- Cross member at the rear of a tracked machine. It joins the two track drives' housings and backs up the guards under their motors.
- Datum: machine centreline, ground, and the drives' common axis.
- It ends on two upright steel plates whose facing sides are 620 mm left and right of the centreline. They reach from 180 to 302 mm behind the drive axis and from 160 to 360 mm above ground.
- Two guards press up against it 225 mm above ground. Each is held from below by two M12 bolts, 240 mm behind the axis, at 460 and 550 mm from the centreline. Nobody can reach a nut above them.
- A sensor shelf lies on top, 325 mm above ground.
- Load: a stone under one guard can push up with 34 kN, about 505 mm from the centreline.
- Mud, stones and rain. 100 a year.

The seats below and above fix a height of 100 mm, and the plates fix a length of 1,240 mm. A sawn 100 × 100 × 10 mm hollow section in S355 fills that and needs only square cuts before it is welded between the plates.

The load acts 115 mm from a plate, so the moment is at most 34 kN × 0.115 m = 3.9 kN m. With a section modulus of 86,600 mm³, rounded corners counted, that gives 45 MPa, far below 355.

The bolts set the wall rather than the bending. Four M12 threads go straight through the lower wall, and 10 mm gives them almost six pitches, so no nuts or welded bosses are needed. They are drilled in a jig at 70, 160, 1,080 and 1,170 mm from one end. A closed section also resists twist when only one drive is loaded.

The part in OpenSCAD (millimetres):

```openscad
/* Drive tie. It runs along z from its left end, with x to the rear and y down, so the guards' threads are on its +y side.

The origin lies 620 mm left of the machine's centreline, 240 mm behind the drive axis and 275 mm above ground. */

$fn = 96;
eps = 0.5;

SIDES = [1, -1];
GAUGE = 1800;
TRACK_V = 135;
INNER_THICK = 25;
RIM_WIDE = 120;
SKID_Y = [425, 585];
DRIVE_TIE = 100;
BEAM_HALF = GAUGE / 2 - TRACK_V - INNER_THICK;

wall = 10;
length = 2 * (BEAM_HALF - RIM_WIDE);
skid_middle = (SKID_Y[0] + SKID_Y[1]) / 2;
bolt_offset = 45;  // from a skid's middle to its bolts
thread = 12;


module rounded_rectangle(w, h, r) {
    offset(r = r) square([w - 2 * r, h - 2 * r], center = true);
}


// A hollow section, w along x and h along y, from z = 0.
module box_tube(w, h, wall, length) {
    difference() {
        linear_extrude(length) rounded_rectangle(w, h, 2 * wall);
        translate([0, 0, -eps])
            linear_extrude(length + 2 * eps) rounded_rectangle(w - 2 * wall, h - 2 * wall, wall);
    }
}


difference() {
    box_tube(DRIVE_TIE, DRIVE_TIE, wall, length);
    for (skid = SIDES, bolt = SIDES)
        translate([0, DRIVE_TIE / 2 + eps, length / 2 + skid * skid_middle + bolt * bolt_offset])
            rotate([90, 0, 0]) cylinder(d = thread, h = wall + 2 * eps);
}
```
